- Outer half of a toy robot's right forearm. With an inner half, which meets it at a flat seam, it encloses elbow and wrist.
- Datum: the elbow axis, square to the seam.
- Elbow: the upper arm's tongue has a 7 mm radius, reaches 4.6 mm out from the seam and has a 6.65 mm bore. An O-ring, 6 mm bore and 1.5 mm cord, lies in a pocket 8.8 mm across, from the seam to 1.9 mm outward.
- The elbow bends 90° forward and 10° back. The upper arm's end faces lie 45° above level in front and 5° above level behind.
- Wrist: the hand's 5 mm peg enters from below on an axis 0.5 mm behind the elbow. The forearm ends 34.5 mm below the elbow. A 9 mm flange starts 1.85 mm above that end, and an O-ring 5 x 1 mm sits on the peg.
- No screw heads on the outside.
- Load: 67 N of pull on the hand.
- 200,000 a year.

This half can carry the elbow's pivot, because it is pushed through the ring before the inner half goes on. It is white ABS with a 1.6 mm wall, moulded straight off the seam.

The pivot is 6.4 mm thick. The ring lies right at the seam, so the lead-in cone has to lie beyond it. The pivot therefore runs 1.3 mm past the seam and has its full size under the ring. Half of the 67 N, 7 mm from its root, bends it to about 8 MPa.

A round cheek covers the tongue, with 0.2 mm between them. The upper edges slope 45° down in front and 5° down behind, so they meet the upper arm after 90° and 10°.

Half of a 6.6 mm hole at the lower end takes the peg, and squeezes its ring to 0.8 mm. The end wall is 1.6 mm thick and holds the flange.

Pilots in the pivot and in a boss 22.5 mm below take screws from the inner side. The panel and two chevrons are raised for looks.

The model, in build123d:

```python
"""Right forearm outer. The seam is the plane x = 0, outward is -x, forward -y and up +z. The origin lies 33.5 mm above the elbow's axis and 3 mm behind it."""

import math
from functools import cache
from typing import NamedTuple
from build123d import *

WALL, DRAFT, BOSS_DRAFT, PIN_DRAFT = 1.6, 1.5, 0.75, 0.6
SHUT_DRAFT = 3.5


class Screw(NamedTuple):
    """A tapping screw, and the boss, spigot and well that take it."""
    d: float
    length: float
    head: float
    pilot: float
    boss: float
    spigot: float
    well: float
    tube: float


class Ring(NamedTuple):
    """An O-ring that keeps a joint where the hand has set it, and the shaft that it sits on."""
    bore: float
    cord: float
    shaft: float

    @property
    def gap(self):
        return self.cord * (1 - SQUEEZE)

    @property
    def seat(self):
        return self.shaft + 2 * self.gap

    @property
    def groove(self):
        return self.cord + 0.4


SQUEEZE = 0.2
LEAD_IN, LEAD_ANGLE, LEAD_BLEND = 1.3, 18, 0.4  # the cone that enters an O-ring, and the radius of its edges, after ISO 3601-2
SMALL = Screw(2, 6, 3.8, 1.6, 4.4, 3.6, 4.2, 6.4)
SPIGOT = 0.8
SEAT = 2.1
ARM_CUT = ((-0.96, 0.62), (-0.56, 1), (0.56, 1), (0.96, 0.62))
ELBOW, ELBOW_R, ELBOW_TONGUE, ELBOW_H, ELBOW_BEND, ELBOW_BACK = (-3, -33.5), 7.2, 4.6, 11.4, 90, 10
FOREARM_SCREW = (-2.5, -56)
FOREARM = ((-68, -12.4, 7.6, 7.6, 7.3), (-63, -14, 8.8, 10.2, 8.6), (-54, -14, 9, 13, 11.6), (-45, -14, 9, 13.4, 12.2), (-39.5, -13.6, 9, 10.4, 10.6), (-32, -12.5, 8.6, 9.6, 9.6))
FOREARM_PANEL = ((-9.4, -45.5), (-7.6, -43.5), (2.6, -43.5), (4.4, -45.5), (3.6, -65.5), (-8.6, -65.5))
CHEVRON, CHEVRON_Z = ((0, -3.2), (4.6, 0.4), (4.6, 3), (0, -0.6)), (-49, -58.5)
WRIST = (-2.5, -68)
WRIST_D = 5
WRIST_RING = Ring(5, 1, WRIST_D)
X, Y, Z = Vector(1, 0, 0), Vector(0, 1, 0), Vector(0, 0, 1)
FAR = 60  # past every shell


class Half(NamedTuple):
    """One side of a seam. A place in it is (a, z) on the seam and h, its height along the pull of the mould."""
    axis: str
    side: int
    lean: float = 0

    @property
    def pull(self):
        return (X if self.axis == "x" else Y) * self.side

    def at(self, a, z, h=0):
        return (Y if self.axis == "x" else X) * a + Vector(self.lean * z, 0, z) + self.pull * h

    def plane(self, a, z, h=0):
        return Plane(self.at(a, z, h), x_dir=Y if self.axis == "x" else X, z_dir=self.pull)


OUTER = Half("x", 1)


def slope(degrees):
    return math.tan(math.radians(degrees))


def polar(centre, radius, degrees):
    return centre[0] + radius * math.cos(math.radians(degrees)), centre[1] + radius * math.sin(math.radians(degrees))


def shifted(points, a, z):
    return tuple((p[0] + a, p[1] + z, *p[2:]) for p in points)


def flipped(points):
    return tuple((-p[0], *p[1:]) for p in reversed(points))


def oblong(a0, a1, z0, z1, radius=0):
    return (a0, z0, radius), (a1, z0, radius), (a1, z1, radius), (a0, z1, radius)


def corners(points):
    """Each corner with the directions toward its two neighbours."""
    spots = [Vector(p[0], p[1]) for p in points]
    return [(p, (spots[k - 1] - p).normalized(), (spots[(k + 1) % len(spots)] - p).normalized()) for k, p in enumerate(spots)]


def inset(points, depth):
    """The outline with every side moved inward by depth."""
    turn = math.copysign(1, sum(p[0] * q[1] - q[0] * p[1] for p, q in zip(points, (*points[1:], points[0]))))
    moved = []
    for given, (p, back, on) in zip(points, corners(points)):
        m, n = back.cross(Z) * turn, Z.cross(on) * turn
        p += (m + n) * (depth / (1 + m.dot(n)))
        moved.append((p.X, p.Y, *given[2:]))
    return tuple(moved)


def outline(half, points, h):
    """A closed wire at height h; a corner's third number rounds it."""
    edges, ends = [], []
    for given, (p, back, on) in zip(points, corners(points)):
        radius, angle = sum(given[2:]), math.radians(back.get_angle(on)) / 2
        arc = [p + back * (radius / math.tan(angle)), p + (back + on).normalized() * (radius / math.sin(angle) - radius), p + on * (radius / math.tan(angle))] if radius else [p]
        ends.append([half.at(q.X, q.Y, h) for q in arc])
    for arc, following in zip(ends, (*ends[1:], ends[0])):
        if len(arc) > 1:
            edges.append(Edge.make_three_point_arc(*arc))
        edges.append(Edge.make_line(arc[-1], following[0]))
    return Wire(edges)


def stack(half, points, *levels):
    """A solid through the outline at each (height, inset)."""
    return Solid.make_loft([outline(half, inset(points, depth), h) for h, depth in levels], ruled=True)


def prism(half, points, low=-2, high=FAR / 2, draft=DRAFT, true_at=0):
    """The outline drawn along the pull. It narrows as it rises (widens, if draft is negative), and has its size at true_at."""
    return stack(half, points, *((h, (h - true_at) * slope(draft)) for h in (low, high)))


def turned(half, centre, profile):
    """A round feature about the pull, from its (radius, height) profile."""
    plane = half.plane(*centre)
    ring = [(0, profile[0][1]), *profile, (0, profile[-1][1])]
    points = [plane.from_local_coords((r, 0, h)) for k, (r, h) in enumerate(ring) if (r, h) != ring[k - 1] or not k]
    return Solid.revolve(Face(Wire.make_polygon(points)), 360, Axis(plane.origin, plane.z_dir))


def post(half, centre, d, start, end, draft=BOSS_DRAFT):
    """A round post or hole, d across at start, that widens toward end."""
    return turned(half, centre, ((d / 2, start), (d / 2 + abs(end - start) * slope(draft), end)))


def behind(half, h=0):
    """All that lies on the other side of the seam."""
    return prism(half, oblong(-2 * FAR, 2 * FAR, -3 * FAR, 5 * FAR), -FAR, h, 0)


def flowing(rows):
    """Many rows on curves that pass through the given ones and never overshoot them."""
    steps = [math.dist(a[:4], b[:4]) for a, b in zip(rows, rows[1:])]
    rates = [[(v - u) / step for u, v in zip(a, b)] for a, b, step in zip(rows, rows[1:], steps)]
    ways = [rates[0], *([2 * p * q / (p + q) if p * q > 0 else 0 for p, q in zip(a, b)] for a, b in zip(rates, rates[1:])), rates[-1]]
    fine = [rows[0]]
    for k, step in enumerate(steps):
        count = math.ceil(step / 0.15)
        for t in ((i + 1) / count for i in range(count)):
            fine.append([(1 + 2 * t) * (1 - t) ** 2 * a + t * (1 - t) ** 2 * step * p + t * t * (3 - 2 * t) * b + t * t * (t - 1) * step * q for a, b, p, q in zip(rows[k], rows[k + 1], ways[k], ways[k + 1])])
    return fine


def grown(fine, by):
    """The rows of the surface that lies outside by so much, or inside if that is negative."""
    if not by:
        return fine
    first, last, reach = fine[0][0], fine[-1][0], abs(by)
    rows = []
    for row in fine:
        s = first - by * 0.9 ** (by > 0) + (row[0] - first) * (1 + 2 * by * 0.9 ** (by > 0) / (last - first))
        near = [(r, math.copysign(math.sqrt(reach ** 2 - (r[0] - s) ** 2), by)) for r in fine if abs(r[0] - s) < reach] or [(row, by)]
        outer, inner = (max, min) if by > 0 else (min, max)
        rows.append([s, inner(r[1] - d for r, d in near), outer(r[2] + d for r, d in near), outer(r[3] + d for r, d in near), *max(near, key=lambda n: abs(n[1]))[0][4:]])
    return rows


def section(cut, fullness):
    """Control points of a half section: softly creased at the corners of cut, or round and as full as asked."""
    if not cut:
        rise = 0.26 + max(fullness - 0.79, 0) * 1.2
        return [(-1, 0), (-0.988, rise), (-fullness, fullness), (0, 1.5 - fullness / 2), (fullness, fullness), (0.988, rise), (1, 0)]
    points = [(-1, 0)]
    for p, back, on in corners(((-1, 0), *cut, (1, 0)))[1:-1]:
        points += [(q.X, q.Y) for q in (p + back * 0.085, p, p + on * 0.085)]
    return [*points, (1, 0)]


def stations(fine):
    """Rows at even steps: a loft through uneven sections bulges."""
    run = [0]
    for a, b in zip(fine, fine[1:]):
        run.append(run[-1] + math.dist(a[:4], b[:4]))
    count = min(max(round(run[-1] / 3), 5), 30)
    return [fine[min(range(len(run)), key=lambda i: abs(run[i] - run[-1] * k / count))] for k in range(count + 1)]


def curve(points):
    return Edge.make_bspline(points, [0] * 3 + list(range(len(points) - 2)) + [len(points) - 3] * 3, 3)


@cache
def body(half, rows, cut=None, grow=0, lying=False, rake=0, past=1.5):
    """A smooth half body through rows (s, from, to, height, fullness) along z, or along a if it is lying. It reaches past the seam, and both ends lean in for draft."""
    rows, wires = stations(grown(flowing(rows), grow)), []
    for s, a0, a1, high, *fullness in rows:
        share, points = (s - rows[0][0]) / (rows[-1][0] - rows[0][0]), []
        for across, up in section(cut, sum(fullness)):
            a, h = (a0 + a1 + across * (a1 - a0)) / 2, up * high if up else grow / 4 - past
            along = s + (1 - 2 * share) * slope(DRAFT) * h + rake * share ** 3 * (a - (a0 + a1) / 2)
            points.append(half.at(along, a, h) if lying else half.at(a, along, h))
        wires.append(Wire([curve(points), Edge.make_line(points[-1], points[0])]))
    return Solid.make_loft(wires)


def limb(half, rows, cut, grow=0, **more):
    """Outer or inner half of a limb."""
    return body(half, tuple((*r[:3], r[3 + (half.side < 0)]) for r in rows), cut, grow, **more)


def common(a, b):
    return Part(ShapeList(a.intersect(b)).solids())


def relief(half, surface, points, true_at, low=-0.5):
    """The part of a raised surface that lies within an outline."""
    return common(surface, prism(half, points, low, true_at + 9, true_at=true_at))


def disc(half, centre, radius, high, edge=1.2):
    """A round cheek with a bevelled edge."""
    return turned(half, centre, ((radius, -1), (radius - (high - edge) * slope(1), high - edge), (radius - edge - high * slope(1), high)))


def ring(half, centre, profile):
    """A round bead or groove about the pull, from its closed (radius, height) profile."""
    plane = half.plane(*centre)
    return Solid.revolve(Face(Wire.make_polygon([plane.from_local_coords((r, 0, h)) for r, h in profile])), 360, Axis(plane.origin, plane.z_dir))


def ring_groove(half, centre, radius, high):
    return ring(half, centre, ((radius - 1.1, high + 0.5), (radius - 0.3, high - 0.5), (radius + 0.3, high - 0.5), (radius + 1.1, high + 0.5)))


def rod(start, way, *profile):
    """A round feature about a line, from its (radius, distance along) profile."""
    return Plane(start, z_dir=way).location * turned(OUTER, (0, 0), profile).rotate(Axis.Y, -90)


def height(shape, half, place):
    """How far the shape reaches from the seam at that place."""
    start = half.at(*place)
    return max((point - start).dot(half.pull) for point, _ in shape.find_intersection_points(Axis(start, half.pull)))


def bosses(half, places, screw, d=0, start=-2):
    return [post(half, place, (d or screw.boss) + 2 * min(start, 0) * slope(BOSS_DRAFT), start, FAR / 2) for place in places]


def tubes(half, places, screw):
    return bosses(half, places, screw, screw.tube)


def ring_pivot(half, place, d, start):
    """A pivot that is pushed through an O-ring. It has its size at start, and ends before that in a cone with rounded edges."""
    tip = start - LEAD_IN
    with BuildPart() as pivot:
        add(turned(half, place, ((d / 2 - LEAD_IN * slope(LEAD_ANGLE), tip), (d / 2, start), (d / 2 + (FAR / 2 - start) * slope(BOSS_DRAFT), FAR / 2))))
        fillet(pivot.edges().filter_by(GeomType.CIRCLE).sort_by(SortBy.RADIUS)[:2], LEAD_BLEND)
    return pivot.part


def spigots(half, places, screw, face=0):
    return [turned(half, place, ((screw.spigot / 2 - 0.25, face - SPIGOT), (screw.spigot / 2, face + 0.25 - SPIGOT), (screw.spigot / 2, face + 0.6))) for place in places]


def pilots(half, places, screw, room, start=-SPIGOT):
    """Cored holes with a lead-in, down to the wall or as deep as a core pin bears."""
    r, ends = screw.pilot / 2 + 0.03, [min(height(room, half, place) - 0.4, start + 9.5 * screw.pilot) for place in places]
    return [turned(half, place, ((r + 0.22, start - 0.05), (r, start + 0.2), (r - (end - start) * slope(PIN_DRAFT), end))) for place, end in zip(places, ends)]


def wells(half, places, screw, seat=SEAT):
    """The socket for the spigot, the clearance hole and the well that the screw's head sinks into."""
    socket, hole, well = screw.spigot / 2 + 0.08, screw.d / 2 + 0.1, screw.well / 2
    floor = seat - SEAT + SPIGOT + 0.1
    return [turned(half, place, ((socket, floor - 1.5), (socket, floor), (hole, floor), (hole, seat), (well, seat), (well + (FAR / 2 - seat) * slope(BOSS_DRAFT), FAR / 2))) for place in places]


def hollow(room, *furniture):
    """The room inside a shell, less the bosses and ribs that stand in it."""
    for item in furniture:
        room = room.cut(item)
    return Part(ShapeList(room.solids()))


def elbow_sector(half, first, last, grow):
    """What lies between two rays from the elbow, in degrees from straight back. These faces end the elbow's bend."""
    return prism(half, inset((ELBOW, polar(ELBOW, FAR, first), polar(ELBOW, FAR, (first + last) / 2), polar(ELBOW, FAR, last)), 0.05 - grow), -2.2, 20, 1)


def gauntlet(half, grow):
    return common(limb(half, FOREARM, ARM_CUT, grow), elbow_sector(half, 180 + ELBOW_BEND / 2, 360 - ELBOW_BACK / 2, grow))


def forearm_room(half, wall):
    with BuildPart() as room:
        add(gauntlet(half, -wall))
        add(disc(half, ELBOW, ELBOW_R - wall, ELBOW_H - wall - 0.2, 0.5))
        add(post(half, ELBOW, 2 * ELBOW_R + 0.2, ELBOW_TONGUE + 0.2, -2.6, SHUT_DRAFT))
        add(rod((0, *WRIST), Z, (WRIST_RING.seat / 2, -1), (WRIST_RING.seat / 2, 3)))
    return room.part


@cache
def forearm(half):
    """The gauntlet, with the elbow's round cheek and its pivot. The outer half's pivot reaches past the seam by its lead-in, so that the ring sits on its full size."""
    room, elbow, cuff = forearm_room(half, WALL), (ELBOW,), (FOREARM_SCREW,)
    with BuildPart() as shell:
        add(gauntlet(half, 0))
        if half == OUTER:
            add(relief(half, limb(half, FOREARM, ARM_CUT, 0.5), FOREARM_PANEL, 12, 6))
            add([relief(half, limb(half, FOREARM, ARM_CUT, 1), shifted((*CHEVRON, *flipped(CHEVRON[1:3])), WRIST[0], z), 12, 6) for z in CHEVRON_Z])
        add(disc(half, ELBOW, ELBOW_R, ELBOW_H, 0.9))
        add([behind(half), ring_groove(half, ELBOW, 4.2, ELBOW_H + 0.1)], mode=Mode.SUBTRACT)
        if half == OUTER:
            add(hollow(room, *bosses(half, cuff, SMALL)), mode=Mode.SUBTRACT)
            add(common(ring_pivot(half, ELBOW, SMALL.tube, 0), behind(half, ELBOW_H - WALL)))
            add(spigots(half, elbow, SMALL, -LEAD_IN) + spigots(half, cuff, SMALL))
            add(pilots(half, elbow, SMALL, room, -LEAD_IN - SPIGOT) + pilots(half, cuff, SMALL, room), mode=Mode.SUBTRACT)
        else:
            add(hollow(room, *bosses(half, elbow, SMALL, SMALL.tube + 2 * LEAD_IN * slope(BOSS_DRAFT), LEAD_IN), *tubes(half, cuff, SMALL)), mode=Mode.SUBTRACT)
            add(wells(half, elbow, SMALL, SEAT + LEAD_IN) + wells(half, cuff, SMALL), mode=Mode.SUBTRACT)
    return shell.part


part = forearm(OUTER)

with BuildPart() as twin:
    add(part)
    mirror(about=Plane.YZ, mode=Mode.REPLACE)

result = twin.part
```
